This gear takes the drive of a robot's swing axis from the motor pinion to a hollow reducer shaft, at up to 260 N m and 600 rpm, in oil. The pinion has 21 teeth of module 2.5, 20° and no profile shift, thinned by 0.1 mm; it stands 158.75 mm from the shaft's axis, and its teeth reach from 2 mm below the shaft's end face to 24 mm above it. The shaft offers a 109.96 mm spigot 5 mm high and six M6 threads on a 126 mm circle, the chamber's roof is 28 mm above the end face, cables pass through the middle, the ratio should be close to 5, and 1,000 gears are made a year by a shop that cannot grind flanks.

A centre distance of 158.75 mm at module 2.5 leaves 106 teeth, a ratio of 5.05. The tooth force is 260 / 0.1325 = 2.0 kN.

The blank is a plain disc of 16MnCr5, 22 mm thick, so the pinion overlaps it by 2 mm on each side. It is hobbed and case hardened. As the flanks stay unground, the teeth are cut 0.1 mm thin to leave play for growth and run-out.

A 110 mm bore centres it on the spigot and leaves the middle open. Six M6 screws drive it by friction: 260 / 0.063 / 6 = 0.69 kN each, which asks about 6 kN of clamping at a friction of 0.12. Their heads sink 7 mm, so nothing stands above the gear's face under the roof.

The part in CadQuery (millimetres):

```python
"""Centre gear."""

import math
import cadquery as cq


def polar(radius, angle):
    return radius * math.cos(math.radians(angle)), radius * math.sin(math.radians(angle))


def tip_radius(module, teeth, shift):
    return module * (teeth / 2 + 1 + shift)


centre_gear_module = 2.5
centre_gear_teeth = 106
centre_gear_shift = 0
centre_gear_width = 22
centre_gear_thin = 0.1

centre_gear_bore = 110
centre_gear_lead = 0.5
centre_gear_sink = 7

# M6 screws
clear = 6.6
sink = 11
bolt_count = 6
bolt_circle = 126


def spur_gear(m, z, shift, width, thin):
    """An involute spur gear with a gap on +X."""
    angle = math.radians(20)
    base, tip, root = m * z / 2 * math.cos(angle), tip_radius(m, z, shift), m * (z / 2 - 1.25 + shift)
    involute = lambda a: math.tan(a) - a
    thick = (math.pi / 2 + 2 * shift * math.tan(angle) - thin / m) / z + involute(angle)
    gap = lambda r: 180 / z - math.degrees(thick - involute(math.acos(base / r)))
    foot = max(base, root + 0.35 * m)
    flank = [(r, gap(r)) for r in (foot + (tip - foot) * f for f in (0, 0.12, 0.35, 0.65, 1))]
    land = max(flank[0][1] - math.degrees((0.33 if m < 4 else 0.42) * m / root), 0.05)
    heel = root + 0.1 * m, land + (0.56 if base > root + m / 2 else 0.68) * (flank[0][1] - land)
    outline = cq.Workplane("XY").moveTo(*polar(foot, -flank[0][1]))
    for k in range(z):
        at = lambda r, a: polar(r, 360 * k / z + a)
        rise, fall = [at(r, a) for r, a in flank], [at(r, 360 / z - a) for r, a in reversed(flank)]
        outline = (
            outline.spline([at(heel[0], -heel[1]), at(root, 0), at(*heel), rise[0]], includeCurrent=True)
            .spline(rise[1:], includeCurrent=True)
            .threePointArc(at(tip, 180 / z), fall[0])
            .spline(fall[1:], includeCurrent=True)
        )
    return outline.close().extrude(width)


result = (
    spur_gear(centre_gear_module, centre_gear_teeth, centre_gear_shift, centre_gear_width, centre_gear_thin)
    .faces(">Z")
    .workplane(origin=(0, 0, 0))
    .hole(centre_gear_bore)
    .edges(cq.selectors.RadiusNthSelector(0))
    .chamfer(centre_gear_lead)
    .faces(">Z")
    .workplane(origin=(0, 0, 0))
    .polarArray(bolt_circle / 2, 0, 360, bolt_count)
    .cboreHole(clear, sink, centre_gear_sink)
)
```
